Closes a pivot of a folding pocket tool and sets how stiffly it turns. Datum: the outer face of the cover plate.

- The plate is 1.0 mm thick with a 4.0 mm hole, and this part must centre it.
- Below lies a hardened steel barrel, 3.9 mm outside. Its end is 1.3 mm below the datum and may come 0.3 mm nearer as the joint is set.
- The barrel's M2.5 x 0.45 thread begins 0.7 mm inside its end and is usable to 5 mm; the drilled hole ends at 6.5 mm.
- Pull: 33 N at one kind of pivot, 135 N at the other, held by springs in the joint.
- It is turned with a size 10 hexalobular driver (ISO 10664) and must keep its setting.
- It may stand out 1.5 mm at most, without sharp edges.
- Rain and sweat. Four to a tool, 800,000 a year.

A low head leaves little depth for the driver. The head is 1.3 mm high and 6 mm wide, and the size 10 socket needs 1.2 mm, which would leave a 0.1 mm floor. A 3.9 mm shoulder under the head backs the socket. The same shoulder fills the plate's 4.0 mm hole and centres it.

The shoulder is 1.0 mm long, as thick as the plate, so 0.3 mm stays free above the barrel. Turning the screw takes up that gap and so sets the joint; thread locker keeps the setting.

The M2.5 shank ends 5 mm below the head. With its 0.3 mm point taken off, about 2.7 mm engages, six turns. That is ample for 135 N, some 45 MPa in the thread's core.

It is cold headed from 304 stainless and the thread is rolled, which suits 800,000 a year. The head's rim is rounded R0.45 for the pocket.

CAD program (CadQuery, mm):

```python
"""Screw."""

import cadquery as cq

HOLE, PLAY = 4, 0.1
SCALE_T = 1
HEAD_D, HEAD_H, HEAD_R, SOCKET_DEPTH, POINT = 6, 1.3, 0.45, 1.2, 0.3
THREAD = 2.5
SCREW_L = 5


def socket():
    """ISO 10664 hexalobular socket, size 10."""
    return (
        cq.Sketch()
        .circle(2.8 / 2)
        .parray(2.05 / 2 + 0.6, 0, 360, 6)
        .circle(0.6, mode="s")
        .reset()
        .vertices()
        .fillet(0.15)
        .reset()
    )


def headed(*steps):
    """Origin under the head, shank toward -z; each step is a diameter and its length from the head."""
    star = socket()
    pin = cq.Workplane("XY").circle(HEAD_D / 2).extrude(HEAD_H).edges(">Z").fillet(HEAD_R)
    for diameter, length in steps:
        pin = pin.union(cq.Workplane("XY").circle(diameter / 2).extrude(-length))
    pin = pin.faces("<Z").edges().chamfer(POINT)
    recess = cq.Workplane("XY", origin=(0, 0, HEAD_H)).placeSketch(star).extrude(-SOCKET_DEPTH)
    return pin.cut(recess)


result = headed((HOLE - PLAY, SCALE_T), (THREAD, SCREW_L))
```
